At each end of a deck slot in a measuring machine, two upright tracks need a support, which is this part. It is held on one side only, by a sheet-metal wall 2 mm thick and 120 mm wide, with two M5 screws 22 mm either side of the middle. These screws lie 10 mm below the tracks' underside and reach 10 mm past the wall. The tracks are 10 mm thick, 100 mm apart between centres, and start 12 mm from the wall. Each has an M5 thread in its underside, 27 mm from the wall, which takes up to 15 mm of screw. A track weighs 1.5 kg and rests on a support at either end, and a hand may press on the tracks with 50 N. There are four supports per machine, so 240 a year.

The load is small: half of two tracks and a hand, about 65 N. What counts is thread for the wall screws and a flat seat for the tracks. A piece of 40 × 20 mm flat bar in 6061 gives both with one saw cut at each end and a few holes.

The 20 mm height puts the wall screws at mid-height, in threads 15 mm deep, with ample metal above and below. The 40 mm depth supports the last 28 mm of each track and leaves 13 mm beyond its screw.

At 116 mm long, the bar reaches 3 mm past the outer faces of the tracks and stays within the wall's width. Two plain 5.5 mm holes run down through it. An M5 × 30 screw from below passes 20 mm of bar and enters the track by 10 mm. The piece is left bare.

The model, in build123d:

```python
"""Track bearer. The origin is at mid-length, 12 mm before the face that meets the wall and 19 mm above the tracks' underside; Y points away from the wall, Z up."""

from build123d import *

DOWN = (0, 0, -1)
FRONT = (0, -1, 0)
CUT = Mode.SUBTRACT
CLEAR = {3: 3.4, 4: 4.5, 5: 5.5, 6: 6.6, 8: 9, 10: 11, 20: 22}
SINK = {3: 6.5, 4: 7.5, 5: 9.5, 6: 11, 8: 14, 10: 17.5}
TAP_DEPTH = {3: 10, 4: 14, 5: 15, 6: 16, 8: 22, 10: 28}
STRIP = 1
STRIP_TOP = 847
ROLLER_LENGTH = 116
ROLLER_Y = 702
ROLLER_Z = 825
TRACK_HEIGHT = 40
TRACK_X = 50
TRACK_Y = 678
TRACK_BEARER = 20
TRACK_BEARER_DEPTH = 40
TRACK_LOW = STRIP_TOP - STRIP - TRACK_HEIGHT
BASE_Y = 690


def pm(half, middle=0):
    """The two places at that distance from the middle."""
    return middle - half, middle + half


def facing(way, xs, ys, zs):
    """Places on a grid, each with its Z along way."""
    xs, ys, zs = (v if isinstance(v, (tuple, list)) else (v,) for v in (xs, ys, zs))
    return [Plane((x, y, z), z_dir=way).location for x in xs for y in ys for z in zs]


def within(frames, places):
    """The places, repeated in each of the frames."""
    return [frame * place for frame in (frames if isinstance(frames, list) else [frames]) for place in places]


def raised(places, height):
    return within(places, [Pos(0, 0, height)])


def slab(xs, ys, zs, mode=Mode.ADD):
    """A box between two values on each axis."""
    with Locations((min(xs), min(ys), min(zs))):
        Box(*(abs(b - a) for a, b in (xs, ys, zs)), align=Align.MIN, mode=mode)


def drill(places, d, depth):
    with Locations(*places):
        Cylinder(d / 2, depth, align=(Align.CENTER, Align.CENTER, Align.MAX), mode=CUT)


def tap(places, size):
    drill(places, size, TAP_DEPTH[size])


def bolt_holes(places, size, thickness, grip=None):
    """Clearance holes in a piece that lies on the tapped places, counterbored down to the grip."""
    drill(raised(places, thickness), CLEAR[size], thickness)
    if grip:
        drill(raised(places, thickness), SINK[size], thickness - grip)


TRACK_BEARER_HOLES = facing(FRONT, pm(22), ROLLER_Y - BASE_Y, TRACK_LOW - TRACK_BEARER / 2 - ROLLER_Z)  # threads for the wall screws
TRACK_HOLES = facing(DOWN, pm(TRACK_X), ROLLER_Y - TRACK_Y + 15, TRACK_LOW - ROLLER_Z)  # for the screws into the tracks

back, top = ROLLER_Y - BASE_Y, TRACK_LOW - ROLLER_Z
with BuildPart() as bearer:
    slab(pm(ROLLER_LENGTH / 2), (back, back + TRACK_BEARER_DEPTH), (top - TRACK_BEARER, top))
    tap(TRACK_BEARER_HOLES, 5)
    bolt_holes(TRACK_HOLES, 5, TRACK_BEARER)

result = bearer.part
```
